The forearm of a robot arm rolls on a strain wave reducer bolted to the elbow. Design the ring between elbow and reducer, which must also shroud the turning joint. Quantity: 400 a year.

Zero is the elbow's nose face, 154 mm across, with a 115 mm bore and twelve M5 threads on a 132 mm circle. The reducer's flange must seat at 22 mm. It is 147 mm across and 11 mm thick, with matching screw holes, and its 115 mm spigot runs back into the elbow's bore. A 146 mm hub turns from 45 to 61 mm, where the 148 mm forearm begins.

A 4 mm setting pin enters the hub radially at 53 mm, in line with one of the twelve screws. The joint carries 216 N m of torque at peak and about 200 N m of bending. Oil mist outside.

One ring can be both spacer and shroud. I turn it from thick 6061 tube, 156 mm across and 59 mm long, and anodise it black since it is an outside surface.

The first 22 mm is the spacer. Its 115 mm bore fits the reducer's spigot, which then lines up elbow, ring and reducer with no dowels. Twelve 5.5 mm holes let long screws clamp all three together. At peak torque each screw's share is 216 / 0.066 / 12 = 270 N, which friction under the clamped faces should carry.

Beyond the seat the bore opens to 148 mm, leaving a wall of 4 mm. That gives 0.5 mm round the reducer's flange and 1 mm round the turning hub. The ring stops 2 mm short of the forearm, so nothing rubs. The setting pin's hole is reamed through the thin wall at 53 mm.

CAD program (CadQuery, mm):

```python
"""Roll collar. z runs along the roll axis from the elbow joint, so the elbow's nose face, the brief's zero, is at z = 228."""

import cadquery as cq

WRIST_PIN = 4
ROLL_OD = 147
ROLL_PCD = 132
ROLL_BODY = 115
ROLL_OUT = 25
NOSE_X = 228
NOSE_D = 154
ROLL_SEAT = 250
ROLL_FACE = ROLL_SEAT + ROLL_OUT
TUBE_START = 289

edge = 0.5
top = TUBE_START - 2
outside = (NOSE_D + 2) / 2
body = ROLL_BODY / 2
recess = (ROLL_OD + 1) / 2

# The turned ring, with its edges broken
piece = (
    cq.Workplane("XZ")
    .polyline([
        (outside - edge, NOSE_X),
        (outside, NOSE_X + edge),
        (outside, top - edge),
        (outside - edge, top),
        (recess + edge, top),
        (recess, top - edge),
        (recess, ROLL_SEAT),
        (body + edge, ROLL_SEAT),
        (body, ROLL_SEAT - edge),
        (body, NOSE_X + edge),
        (body + edge, NOSE_X),
    ])
    .close()
    .revolve(360, (0, 0), (0, 1))
)

screws = (
    cq.Workplane("XY", origin=(0, 0, NOSE_X))
    .polarArray(ROLL_PCD / 2, 0, 360, 12)
    .circle(5.5 / 2)
    .extrude(ROLL_SEAT - NOSE_X)
)

zero = (
    cq.Workplane("XZ", origin=(0, outside, ROLL_FACE + 6))
    .circle(WRIST_PIN / 2)
    .extrude(5)
)

result = piece.cut(screws).cut(zero)
```
